- A small console on the front wall of a lifting truck. It holds the draw-wire encoder that reads the fork height, and closes the encoder's cover from below.
- Datum: the encoder's vertical wire, 32 mm in front of the wall.
- Encoder: case 48 x 30 standing on top; a 20 mm nozzle with a nut 22 across flats passes down through; two M4 threads in its base, 19 mm left and right of the wire.
- Cable gland M12 x 1.5, thread 8 mm long, 36 mm to the right of the wire and in line with it.
- Cover above: 124 wide, 60 deep from the wall, its middle 11 mm right of the wire.
- Room: a crossbar rises past, 83 mm in front of the wall.
- Load: the encoder's 260 g and a light wire pull.
- 40 needed yearly, for dry halls.

The load is next to nothing, so the fittings settle this piece. The gland brings 8 mm of thread, and I would rather tap the shelf than hold a nut under the cover. A 10 mm plate takes the whole thread and is stiff enough to stand out from the wall on its weld alone.

The outline copies the cover, 124 x 60, so the shelf closes it from below and still stays 23 mm clear of the crossbar. The two front corners are rounded to 4 mm.

The nozzle's nut measures 25.4 mm over its corners. A 27 mm hole lets it through, and the encoder drops in from above complete. Two 4.5 mm holes beside it take M4 screws from below.

It is laser cut from S355, drilled and tapped, then welded to the wall and powder coated with it.

CAD program (CadQuery, mm):

```python
"""Sensor shelf. x = 0 is the cover's middle, y = 0 the wall and z = 0 the underside, so the encoder's wire runs at (-11, -32).
COVER_X, GLAND_X and the x of WIRE_AT are counted from the truck's middle."""

import cadquery as cq

SIDES = (1, -1)  # right, left
CLEAR = {3: 3.4, 4: 4.5, 5: 5.5, 6: 6.6, 8: 9, 10: 11, 12: 13.5}  # ISO 273 medium
COVER_X = 153
COVER_W = 124
COVER_D = 60
SHELF_T = 10
WIRE_AT = (142, -32)
GLAND_X = 178

HEIGHT_SCREWS = [(WIRE_AT[0] + s * 19, WIRE_AT[1]) for s in SIDES]

shelf = (
    cq.Workplane("XY")
    .center(0, -COVER_D / 2)
    .rect(COVER_W, COVER_D)
    .extrude(SHELF_T)
    .edges("|Z and <Y")
    .fillet(4)
    .faces(">Z")
    .workplane(origin=(0, 0, SHELF_T))
    .pushPoints([(WIRE_AT[0] - COVER_X, WIRE_AT[1])])
    .hole(27)
    .pushPoints([(x - COVER_X, y) for x, y in HEIGHT_SCREWS])
    .hole(CLEAR[4])
    .pushPoints([(GLAND_X - COVER_X, WIRE_AT[1])])
    .hole(12)  # M12 x 1.5
)

result = shelf
```
